A mower blade 0.6 mm thick must swing freely on this pivot through its 5.2 mm wide slot, under a plastic disc that turns at 3,000 rpm, where the blade pulls sideways with 17 N. The pivot is held in a brass M4 insert, 8 mm deep, whose mouth is flush with the disc's underside. Measured from that face, everything must stay within 6.2 mm below, where the guard's teeth end; the owner changes blades from below with a hand tool, in wet sap, and 90,000 are needed a year.

Tightening must not clamp the blade. A 5 mm shoulder, 1.25 mm long, therefore seats on the insert and leaves the 0.6 mm blade 0.65 mm of free height, with 0.1 mm a side in its slot. The 10 mm head overlaps the slot by 2.4 mm on each side.

Head and shoulder together hang 4.25 mm below the disc, inside the 6.2 mm allowed. A 3 mm hexagon socket opens downward for the owner's key.

Under the shoulder the shank is relieved to 3.1 mm over 1.6 mm. Without that groove the thread's run-out would keep the shoulder off its seat. The M4 thread then reaches to the insert's far end.

The knocking blade could work a plain screw loose, and a lost screw throws the blade. The screw therefore comes with a nylon locking patch on its thread, which the model leaves out; a screw that the owner can turn in freely by hand has lost its grip and must be replaced.

At 90,000 a year, heading from stainless wire with rolled thread and groove wastes almost no metal. The 17 N acts about 2.5 mm from the start of the thread, so the neck between them bends at no more than 15 MPa.

The model, in CadQuery:

```python
"""Blade screw."""

import cadquery as cq

CUT_Z = 40
DISC_Z = 41.2
RELIEF = (3.1, 1.6)  # diameter and width of the groove between the blade screw's shoulder and its thread


def blade_screw_profile():
    """z = 0 is under the head; the shoulder seats on the brass insert and leaves the blade free."""
    shoulder, (neck, wide) = DISC_Z - CUT_Z + 0.05, RELIEF
    relief = [(neck / 2, shoulder), (neck / 2, shoulder + wide), (2, shoulder + wide)]
    return [(0, -3), (4.2, -3), (5, -2), (5, 0), (2.5, 0), (2.5, shoulder), *relief, (2, shoulder + 7.5), (1.5, shoulder + 8), (0, shoulder + 8)]


screw = cq.Workplane("XZ").polyline(blade_screw_profile()).close().revolve(360, (0, 0), (0, 1))
socket = (
    cq.Workplane("XY", origin=(0, 0, -3))
    .polygon(6, 3, circumscribed=True)
    .extrude(2)
    .rotate((0, 0, 0), (0, 0, 1), 30)
)

result = screw.cut(socket)
```
